The two hatches on a drone's back are screwed down at one end only; this part holds the other end, which must open and close without a tool. Measured from the hatch's back edge and its inside face, a 1 mm thick ledge runs under the hatch as far as 6 mm forward, with its underside 1.2 mm down. The hatch's inside is hollow across its width, with a radius of 45 mm or more. Suction in flight pulls up to 7 N on this end. We need 400 a year, for outdoor use in sun and rain.

The part has to reach under a thin ledge and resist a small upward pull. A pad 14 mm long and 12 mm wide is bonded to the hatch, and a 2 mm thick lip steps down from it and runs 4 mm under the ledge. The step leaves about 0.3 mm between lip and ledge, and a bevel on the lip's tip helps it in.

At 7 N and a lever of 3 mm the lip bends at 7 × 3 / (12 × 2² / 6) = 2.6 MPa. ASA stands the sun. It is printed solid on its side, so that the layers run along the lip and the load does not peel them apart. The pad's top is rounded to 34 mm, tighter than either hatch, so it touches along its middle and the glue fills the edges.

CAD program (CadQuery, mm):

```python
"""Hatch tongue. x runs forward from a point 5 mm ahead of the hatch's back edge; z runs up from the pad's top, which lies 0.1 mm, the glue, under the hatch's inside face."""

import cadquery as cq

PLAY = 0.2
LEDGE_T = 1
LEDGE_GLUE = 0.19
TONGUE = (16, 12, 3, 34)  # from x = 0 forward to the pad's end, width, from x = 0 back to the lip's tip, crown radius

pad, wide, lip, crown = TONGUE
step = LEDGE_GLUE + LEDGE_T + PLAY
tongue = (
    cq.Workplane("XZ")
    .polyline([(-lip, -step - 2), (pad, -step - 2), (pad, 0), (2, 0), (2, -step), (1 - lip, -step), (-lip, -step - 0.8)])
    .close()
    .revolve(360, (0, -crown), (1, -crown))
    .intersect(cq.Workplane("XY").box(3 * pad, wide, crown))
)

result = tongue
```
